Design the work surface of a floor-standing sheet shear. Take the table's near corner, away from the blade, as datum, with x toward the blade and y along the cut. The plate lies inside a folded apron, whose inner faces are 3 mm in from the edges x = 0, y = 0 and y = 1420 and whose inner corners have 3 mm radius. It rests on ribs at y = 280, 720 and 1160 and on a bed from x = 660 to 780, which runs the full length with no apron over its ends. The finished surface must be level with a blade seat 6 mm above the bed. A squaring stop is held by three M6 screws at x = 125, 375 and 625, at either y = 45 or y = 705. Users also bolt their own stops down with M12 bolts at various distances. It carries sheets of 25 kg. We make 200 machines a year.

Sheet has to slide from this surface onto the blade without a step. The plate is therefore laser-cut from 8 mm S235 and faced to 6 mm together with the blade seat, after welding has done its pulling.

The outline fits inside the apron, with 4 mm corner radii that clear the folds. Over the bed it widens to the full 1420 mm.

Five slots of 285 × 14 mm take the M12 bolts. They run toward the blade, so a stop can slide to its distance. They lie 220 mm apart from y = 170, clear of all three ribs, and are staggered between x = 250 and x = 512. Together they reach from x = 107 to 655.

Six threaded M6 holes give the squaring stop its two places; 6 mm of plate holds six pitches.

The model, in CadQuery:

```python
"""Table top. Origin: under the table's near corner."""

import cadquery as cq

TABLE_L = 1420
TOP_T = 6  # faced level with the blade seat after welding
SLOT_L, SLOT_W, SLOT_Y, SLOT_PITCH, SLOTS = 285, 14, 170, 220, 5  # for M12 bolts
SLOT_XS = (512, 250)  # the slots' middles, in turn
APRON_T = 3
APRON_R = 3
BED_W = 120
BED_X = 660
SEAT_X = BED_X + BED_W
SQUARE_X = 85
SQUARE_W = 90  # the squaring stop's width; its screws lie in the middle
SQUARE_HOLES = (40, 290, 540)
SQUARE_YS = (0, 660)  # for thick steel the stop is moved to its second place, where the leverage is greater

bed = cq.Workplane("XY", origin=(BED_X, 0, 0)).box(BED_W, TABLE_L, TOP_T, centered=False)

result = (
    cq.Workplane("XY", origin=(APRON_T, APRON_T, 0))
    .box(SEAT_X - APRON_T, TABLE_L - 2 * APRON_T, TOP_T, centered=False)
    .edges("|Z and <X")
    .fillet(APRON_R + 1)
    .union(bed)
    .faces(">Z")
    .workplane(origin=(0, 0, TOP_T))
    .pushPoints([(SLOT_XS[k % 2], SLOT_Y + k * SLOT_PITCH) for k in range(SLOTS)])
    .slot2D(SLOT_L, SLOT_W)
    .cutThruAll()
    .pushPoints([(SQUARE_X + x, y + SQUARE_W / 2) for y in SQUARE_YS for x in SQUARE_HOLES])
    .hole(6)
)
```
